The last joint of a robot's thumb turns on this piece, which also carries the soft tip. It hinges on a fixed 2.02 mm pin in a fork 7.5 mm wide, whose cheeks end 4.8 mm beyond the pin, and runs on two bronze bushes with 3.23 mm seats, 2.9 mm long, and 0.25 mm flanges. A link with a 4 mm ball, 3.2 mm wide over its flats, drives it through a 2.02 mm cross pin 5.3 mm to the palm side of the hinge and 2.5 mm toward the tip. The rubber tip is 18 mm across and 15.5 mm high, starts 10.8 mm from the hinge, and should be soft at crown and flank. Holding 15 N halfway up the tip puts about 62 N into the link. Build 200 a year for indoor use.

The visible part is round, so I turn it from 6061-T6 bar and then mill the hub. It is anodised blue.

The hub is 6.8 mm wide. With two flanges that makes 7.3 mm, and leaves 0.2 mm of float in the fork. One reamed 3.2 mm bore takes both bushes. A slot of 3.6 mm lets the ball in, with its pin pressed into the walls on either side; 62 N bears there with about 13 MPa.

The band is 18 mm across, to match the rubber, and starts 6 mm from the hinge, 1.2 mm clear of the cheeks. A flared tongue runs down from it over the back of the joint.

Above the band stands a cone with a ball nose, 14.2 mm across at its foot and 11.7 mm high. It backs the bonded rubber against side loads, and leaves 3.8 mm of rubber at the crown and 1.9 mm at the rim.

The model, in FreeCAD:

```python
"""Thumb knuckle."""

import math
import FreeCAD as App
import Part
from FreeCAD import Vector

PIN_D = 2.0
BUSH_D = 3.2
LEAD_IN, CORNER_R = 0.3, 1.6                # chamfer at a mouth; inside corner that a 3 mm cutter leaves
TIP_HUB_W, TIP_HUB_R = 6.8, 5.8
BALL_ROOM = 3
THUMB_TIP_D, THUMB_BAND, THUMB_TONGUE, THUMB_FLARE = 18, (6, 10.8), (-3.3, -5), 0.6
CORE_FOOT_R, CORE_NOSE_R, CORE_NOSE_Z = 7.1, 5.2, 6.5  # the knuckle's core inside the rubber tip
BALL_LEVER = (5.8, 25)
BALL_SLOT = 3.6
BALL_EAR_R = 2.3


def polar(radius, angle, about=(0, 0)):
    return (about[0] + radius * math.cos(math.radians(angle)), about[1] + radius * math.sin(math.radians(angle)))


def outline(*corners):
    """A face in the YZ plane, wrapped anticlockwise round circles (y, z, radius): no radius is a sharp corner."""
    rings = [(Vector(0, c[0], c[1]), c[2] if len(c) > 2 else 0) for c in corners]
    runs = []
    for (a, ra), (b, rb) in zip(rings, rings[1:] + rings[:1]):
        way = math.atan2(b.z - a.z, b.y - a.y) - math.asin((rb - ra) / (b - a).Length)
        out = Vector(0, math.sin(way), -math.cos(way))
        runs.append((a + out * ra, b + out * rb, out))
    edges = []
    for (a, b, out), (c, _, next_out), (centre, radius) in zip(runs, runs[1:] + runs[:1], rings[1:] + rings[:1]):
        edges.append(Part.LineSegment(a, b).toShape())
        if (c - b).Length > 1e-6:
            middle = centre + (out + next_out).normalize() * radius
            edges.append(Part.Arc(b, middle, c).toShape())
    return Part.Face(Part.Wire(edges))


def turned(*points):
    """A profile of (radius, z) revolved about z."""
    corners = [Vector(r, 0, z) for r, z in points]
    face = Part.Face(Part.makePolygon(corners + corners[:1]))
    return face.revolve(Vector(0, 0, 0), Vector(0, 0, 1), 360)


def reamed(place, d, start, end, lead=LEAD_IN):
    """A through hole along x at (y, z) with a lead-in at both mouths."""
    r, length = d / 2, end - start
    hole = turned((0, -0.5), (r + lead, -0.5), (r + lead, 0), (r, lead), (r, length - lead), (r + lead, length), (r + lead, length + 0.5), (0, length + 0.5))
    hole.Placement = App.Placement(Vector(start, *place), App.Rotation(Vector(0, 1, 0), 90))
    return hole


def thumb_core(base):
    """The cone with a ball nose that carries the thumb's rubber tip."""
    nose = (0, base + CORE_NOSE_Z)
    slope = math.atan2(CORE_NOSE_Z, -CORE_FOOT_R) - math.asin(CORE_NOSE_R / math.hypot(CORE_FOOT_R, CORE_NOSE_Z))
    lean = math.degrees(slope) - 90
    start, middle = [Vector(x, 0, z) for x, z in (polar(CORE_NOSE_R, lean, nose), polar(CORE_NOSE_R, (lean + 90) / 2, nose))]
    tip = Vector(0, 0, nose[1] + CORE_NOSE_R)
    centre, foot = Vector(0, 0, base), Vector(CORE_FOOT_R, 0, base)
    profile = Part.Wire([
        Part.LineSegment(centre, foot).toShape(),
        Part.LineSegment(foot, start).toShape(),
        Part.Arc(start, middle, tip).toShape(),
        Part.LineSegment(tip, centre).toShape(),
    ])
    return Part.Face(profile).revolve(Vector(0, 0, 0), Vector(0, 0, 1), 360)


(low, high), ball = THUMB_BAND, polar(*BALL_LEVER)
r, (nose, end) = THUMB_TIP_D / 2, THUMB_TONGUE

# A turned blank, milled below its band to a hub and a tongue
blank = turned((0, low), (r, low), (r + THUMB_FLARE, nose), (r + THUMB_FLARE - 1, end - 0.2), (r + THUMB_FLARE - 1, -TIP_HUB_R - 0.2), (0, -TIP_HUB_R - 0.2))
side_view = outline((-12, end + 0.1), (-6.5, end + 1.1, 1), (0, 0, 3.6), (*ball, BALL_EAR_R), (ball[0] + BALL_EAR_R, low + 1), (-12, low + 1))
side_view.translate(Vector(-TIP_HUB_W / 2, 0, 0))
tongue = blank.common(side_view.extrude(Vector(TIP_HUB_W, 0, 0)))
band = Part.makeCylinder(r, high - low, Vector(0, 0, low))
knuckle = band.fuse(tongue).removeSplitter()
knuckle = knuckle.fuse(thumb_core(high)).removeSplitter()

slot_start = ball[0] - BALL_ROOM
slot = Part.makeBox(BALL_SLOT, 12 - slot_start, low + 10, Vector(-BALL_SLOT / 2, slot_start, -10))
top_corners = [e for e in slot.Edges if abs(e.CenterOfMass.z - low) < 1e-6 and e.BoundBox.YLength > 1]
slot = slot.makeFillet(CORNER_R, top_corners)
knuckle = knuckle.cut(slot)

knuckle = knuckle.cut(reamed((0, 0), BUSH_D, -TIP_HUB_W / 2, TIP_HUB_W / 2))
knuckle = knuckle.cut(reamed(ball, PIN_D, -TIP_HUB_W / 2, TIP_HUB_W / 2))

result = knuckle.removeSplitter()
Part.show(result)
```
